A suction nozzle beside a tablet press's dies is a plastic block 102 mm wide, with a cleaning window in its front face. The window is 40 mm wide and 12 mm high, and needs a cover that comes off for cleaning and keeps the suction of about 3 kPa from drawing air there. Taking the window's centre as datum, the block has an M4 thread in each side face, level with the window and 18 mm behind the front face. The front's upright edges are rounded to 3 mm. Fine powder settles on everything, and the part is wiped often. Plan for 80 a year.

The threads are in the sides and the opening is in front, so the cover becomes a U-shaped band: one strip of 1.52 mm stainless 304, laser-cut and bent twice.

It is 20 mm high, so it laps over the window by 4 mm above and below. That is enough at this suction, which pulls on the window's area with only 3 kPa × 480 mm² = 1.4 N.

Inside, the band measures 102 mm and lies close on the block. Its bends have an inner radius of 1.5 mm and clear the block's 3 mm corners. The legs are 28 mm deep, which leaves 8.5 mm of metal behind the centres of the screw holes. These are 4.5 mm for the M4 screws. With two screws out, the band pulls off forward.

CAD program (OpenSCAD, mm):

```openscad
// Nozzle band, drawn where it sits on the press: the origin is on the floor under the press's axis,
// z is up and the block's front faces -y. The window's centre, the brief's datum, is at (0, -362, 1088).

$fn = 96;
eps = 0.01;

SHEET = 1.52;
NOZZLE_W = 102;
NOZZLE_Y = -340;
NOZZLE_BAND_Z = [1078, 1098];
BAND_SCREW_D = 4.5;
BAND_DEPTH = 28;  // of the side flanges, over the panel

x = NOZZLE_W / 2 + SHEET;
front = NOZZLE_Y - 22 - SHEET;  // the outer face of the panel
height = NOZZLE_BAND_Z[1] - NOZZLE_BAND_Z[0];

// The area within the band's bends of radius r, open towards +y.
module channel(r, end) {
    bend_x = x - 2 * SHEET;
    bend_y = front + 2 * SHEET;
    hull() {
        for (s = [-1, 1])
            translate([s * bend_x, bend_y]) circle(r);
        translate([-bend_x - r, bend_y])
            square([2 * (bend_x + r), end - bend_y]);
    }
}

difference() {
    translate([0, 0, NOZZLE_BAND_Z[0]])
        linear_extrude(height)
            difference() {
                channel(2 * SHEET, front + BAND_DEPTH);
                channel(SHEET, front + BAND_DEPTH + eps);
            }

    // screw holes through both flanges
    translate([0, NOZZLE_Y - 4, NOZZLE_BAND_Z[0] + height / 2])
        rotate([0, 90, 0])
            cylinder(d = BAND_SCREW_D, h = 2 * (x + eps), center = true);
}
```
